Each wrist joint of a medical robot arm is closed by a cap, and three screws in its face need hiding. The cap has a round recess for the cover, 64.4 mm wide and 1.5 mm deep; the screws lie within it on a 49 mm circle, below its floor. Service staff must get the cover off by hand without marking the cap. It carries no load but is wiped with disinfectant daily. There are three on a machine, so 240 a year.

A plain disc with one small flat on its edge is enough. I cut it by laser from white ABS sheet, 64 mm across, which leaves 0.2 mm all round in the recess, but for the flat: a narrow line to the eye, and room for the scatter of both pieces.

The sheet is 2 mm thick in a recess of 1.5 mm. The disc therefore stands about 0.5 mm proud, and a fingernail finds its edge. It cannot get under it, though: the underside lies 1.5 mm down, behind a gap of 0.2 mm, which is less than a nail's thickness. A disc alone therefore does not come off by hand, and I give it a pull tab: a strip of clear polyester film, 10 mm wide, 22.5 mm long and 0.05 mm thick. 15 mm of it lie under the disc, stuck to the underside of its tape, so that the edge is not stuck to the cap there and lifts first. 1.5 mm rise through the gap, and 6 mm stand out of it for finger and thumb.

The flat is for this film. Over half the film's width the recess's wall curves in by 0.4 mm, which is more than the gap, so a straight film would not pass a full round disc. The flat is 0.5 mm deep and 11.3 mm wide, and leaves the film's corners 0.3 mm. Film and tape are stuck on after cutting, so the program draws the disc alone. Double-sided tape of a removable grade holds the disc, so it needs no holes or clips, and with the tab it peels off when the screws have to be reached.

CAD program (FreeCAD, mm):

```python
"""Small cap disc."""

import FreeCAD as App
import Part
from FreeCAD import Vector

TAB_FLAT = 0.5  # cut off the disc's edge, where the pull tab's film comes up; film and tape are not drawn

r = 42
cap_h = 6
disc_r = r - 4 - cap_h

piece = Part.makeCylinder(disc_r, 2)
piece = piece.cut(Part.makeBox(10, 2 * disc_r, 4, Vector(disc_r - TAB_FLAT, -disc_r, -1)))

result = piece
Part.show(result)
```
